Seal the joint between a servo motor's housing and the flat plate that carries its connector box. The joint reaches 110 °C and is hit by coolant jets (IP65).

Datum: the axis of the 24 mm lead hole in the housing, y toward the drive end. The plate covers x ±40 and y −44 to 27. Its M4 screws are at x ±32, y 10 and −21. Below it the housing is flat only to x ±36, where a cooling groove begins, and it ends at y −28; a second casting carries on level with it.

An earth terminal lies on the bare housing beside the hole, within x −23.5 to −13.5 and y −9 to 8. It must touch metal, and the leads must pass freely. A bush lines the hole; its flange, 27 mm across and 0.6 mm thick, lies on the housing under the plate. The screws pull the plate down to a 0.8 mm gap. 1,500 a year.

At 110 °C nitrile would harden, so the gasket is FKM, cut on a steel-rule die from 1 mm sheet. In the 0.8 mm gap it is squeezed by 20%.

One window serves both lead hole and earth terminal: x −24 to 14 and y ±14, with 4 mm corners. Two separate openings would leave no strip between them, since the bush's flange reaches x −13.5, where the terminal's space begins. None is needed there, since both sides are inside. The window clears the flange by 0.5 mm.

The outline follows the plate, 80 by 71 mm. The outer 4 mm on each side hangs over the cooling grooves, so the seal is made inside x ±36. On the terminal's side that leaves 12 mm of land, with 5.75 mm between the window and the nearest 4.5 mm screw hole.

The window stops 14 mm short of the housing's end, so the seam to the second casting stays outside the sealed room.

The part in build123d (millimetres):

```python
"""Adapter gasket."""

import math
from build123d import *

GASKET_T = 1
CLEARANCE = {2.5: 2.9, 3: 3.4, 4: 4.5, 5: 5.5, 6: 6.6}
ADAPTER_W = 80
ADAPTER_Y = (-44, 27)
ADAPTER_ROUND = 3
ADAPTER_SCREWS = [(x, y) for x in (-32, 32) for y in (10, -21)]
ADAPTER_GASKET_ROOM = [(-24, -14, 4), (14, -14, 4), (14, 14, 4), (-24, 14, 4)]


def outline(points, plane=Plane.XY):
    """A closed sketch of lines, with an arc in each corner that has a radius."""
    if sum(a[0] * b[1] - a[1] * b[0] for a, b in zip(points, points[1:] + points[:1])) < 0:  # counterclockwise, so that it faces up
        points = points[::-1]
    corners, runs = [Vector(*p[:2]) for p in points], []
    with BuildSketch(plane) as drawn:
        with BuildLine():
            for k, corner in enumerate(corners):
                ends = [corner, corner]
                if len(points[k]) > 2:
                    back, on = [(corners[(k + step) % len(corners)] - corner).normalized() for step in (-1, 1)]
                    half, radius = math.acos(back.dot(on)) / 2, points[k][2]
                    ends = [corner + way * (radius / math.tan(half)) for way in (back, on)]
                    ThreePointArc(ends[0], corner + (back + on).normalized() * (radius / math.sin(half) - radius), ends[1])
                runs.append(ends)
            for (_, start), (end, _) in zip(runs, runs[1:] + runs[:1]):
                Line(start, end)
        make_face()
    return drawn.sketch


def oblong(width, ys, radius, z=0):
    return outline([(x, y, radius) for x, y in ((-width / 2, ys[0]), (width / 2, ys[0]), (width / 2, ys[1]), (-width / 2, ys[1]))], Plane.XY.offset(z))


def flat(sketch, thick):
    with BuildPart() as piece:
        extrude(sketch, thick)
    return piece.part


with BuildSketch() as gasket:
    add(oblong(ADAPTER_W, ADAPTER_Y, ADAPTER_ROUND))
    add(outline(ADAPTER_GASKET_ROOM), mode=Mode.SUBTRACT)
    with Locations(*ADAPTER_SCREWS):
        Circle(CLEARANCE[4] / 2, mode=Mode.SUBTRACT)

result = flat(gasket.sketch, GASKET_T)
```
